A rubber boot seals the drive opening in a mixer's deck, and this part holds its lower flange down all round, where blood, detergent and 70% ethanol collect. Centred on the opening, the flange is 2 mm thick and 138 mm across, with a sealing bead 0.5 mm high under it on a 120 mm circle; six standoffs with M3 threads, 4.2 mm across, pass through it on a 129 mm circle and end 2 mm above the deck. The part goes on from above, over the boot's folds, which are 115.2 mm across, and 2,000 are needed a year.

The ring has to press a bead evenly between screws that are 129 × π / 6 = 68 mm apart, so stiffness sets its thickness. It is 2.5 mm thick; a 1 mm ring would bend 2.5³ = 16 times as far under the same squeeze.

The 117 mm bore passes the folds with 0.9 mm to spare all round and still covers the bead, whose centre lies 1.5 mm outside the bore's edge. The outside matches the flange at 138 mm.

Holes of 3.4 mm let the M3 screws through but not the 4.2 mm standoffs, so the ring comes to rest on the standoffs' ends. The gap is then 2 mm however hard the screws are tightened: the bead is pressed flat and the flange is not crushed.

Stainless steel 304 needs no coating that could chip at the edges in a wet place. The ring is flat, so it is laser-cut and tumbled; a stamping tool would tie up money at 2,000 a year.

CAD program (OpenSCAD, mm):

```openscad
// Boot ring.

$fn = 96;

SHEET = 2.5;  // steel sheet
M3_CLEAR = 3.4;
RING_D = 138;
RING_BORE = 117;
RING_PCD = 129;
RING_SCREWS = 6;
eps = 0.01;

module circle_of(d, count = 4, start = 45) {
    for (k = [0 : count - 1])
        rotate([0, 0, start + k * 360 / count])
            translate([d / 2, 0, 0])
                children();
}

module clamp() {
    difference() {
        cylinder(d = RING_D, h = SHEET, $fn = 360);
        translate([0, 0, -eps])
            cylinder(d = RING_BORE, h = SHEET + 2 * eps, $fn = 360);
        circle_of(RING_PCD, RING_SCREWS, 0)
            translate([0, 0, -eps])
                cylinder(d = M3_CLEAR, h = SHEET + 2 * eps);
    }
}

clamp();
```
